The top of a lifting ram's steel tube (56 mm outside, 48 mm inside, ending 38 mm below the datum) needs an end piece that carries the rod's gland, whose 70 mm flange sits on the datum face with six M5 screws on a 60 mm circle and whose 47.9 mm nose reaches 26 mm down. A bracket with a 70.6 mm ring comes up over the tube from below and steadies the piece sideways over its top 9 mm, and trapped air must be let out through an M6 bleed screw with a cone seat. Oil reaches 16 MPa, also when the piston is driven against the gland at full stroke; make 400 a year.

At full stroke the gland is pushed up with 16 MPa × 1,810 mm² = 29 kN, or 4.8 kN a screw. That asks for deep threads in solid steel, so the collar is turned from S355, 70 mm across and 46 mm high, and welded to the tube.

- **Walls:** 11 mm round the bore leaves room for the M5 threads, which are 14 mm deep. They are tapped after welding.
- **Tube joint:** a socket 8 mm deep centres the tube.
- **Bore:** 48 mm, with a slim taper at the mouth that leads the gland's seal in.
- **Outside:** the lower edge tapers by 2 mm over 4 mm, so the bracket's ring slides up over it.
- **Bleed:** the M6 hole enters 32 mm below the gland face, just under the nose, where air collects. Its drill point forms the cone seat, and a 2 mm hole leads on to the bore.

CAD program (CadQuery, mm):

```python
"""Ram collar. z = 0 is its lower end and z points up; the datum, the face that the gland sits on, is at z = 46."""

import cadquery as cq

PITCH = {3: 0.5, 4: 0.7, 5: 0.8, 6: 1, 8: 1.25, 10: 1.5, 12: 1.75, 16: 2}
TUBE_D = 56
TUBE_T = 4
RAM_BORE = TUBE_D - 2 * TUBE_T
RAM_SOCKET = 8
COLLAR_D = 70
COLLAR_H = 46
GLAND_SCREW_R = 30
GLAND_SCREWS = 6
GLAND_TAP = (18, 14)
BLEED_Z, BLEED_D, BLEED_DEPTH, BLEED_TAP, BLEED_HOLE = 14, 6, 8.5, 7, 2


def drilled(places, d, depth, tap_depth):
    """Blind holes down from a plane; a tapped one is drilled at its core size beyond the thread."""
    core = d - PITCH[d]
    hole = section(
        (0, 0),
        (d / 2, 0),
        (d / 2, -tap_depth),
        (core / 2, -tap_depth),
        (core / 2, -depth),
        (0, -depth - 0.3 * core),
    ).val()
    return places.eachpoint(lambda place: hole.moved(place), useLocalCoordinates=True)


def section(*points):
    """A round piece from half its section, as (radius, z)."""
    return cq.Workplane("XZ").polyline(points).close().revolve(360, (0, 0, 0), (0, 1, 0))


BLEED = cq.Workplane("XZ", origin=(0, -COLLAR_D / 2, BLEED_Z))

r, bore, socket = COLLAR_D / 2, RAM_BORE / 2, TUBE_D / 2 + 0.15
collar = section(
    (socket, 0),
    (r - 2, 0),
    (r, 4),
    (r, COLLAR_H),
    (bore + 0.8, COLLAR_H),
    (bore, COLLAR_H - 2),
    (bore, RAM_SOCKET),
    (socket, RAM_SOCKET),
)
gland_screws = cq.Workplane("XY", origin=(0, 0, COLLAR_H)).polarArray(GLAND_SCREW_R, 0, 360, GLAND_SCREWS)
collar = collar.cut(drilled(gland_screws, 5, *GLAND_TAP))
collar = collar.cut(drilled(BLEED.pushPoints([(0, 0)]), BLEED_D, BLEED_DEPTH, BLEED_TAP))  # the drill's cone is the bleed screw's seat
collar = collar.cut(BLEED.circle(BLEED_HOLE / 2).extrude(-r))

result = collar
```
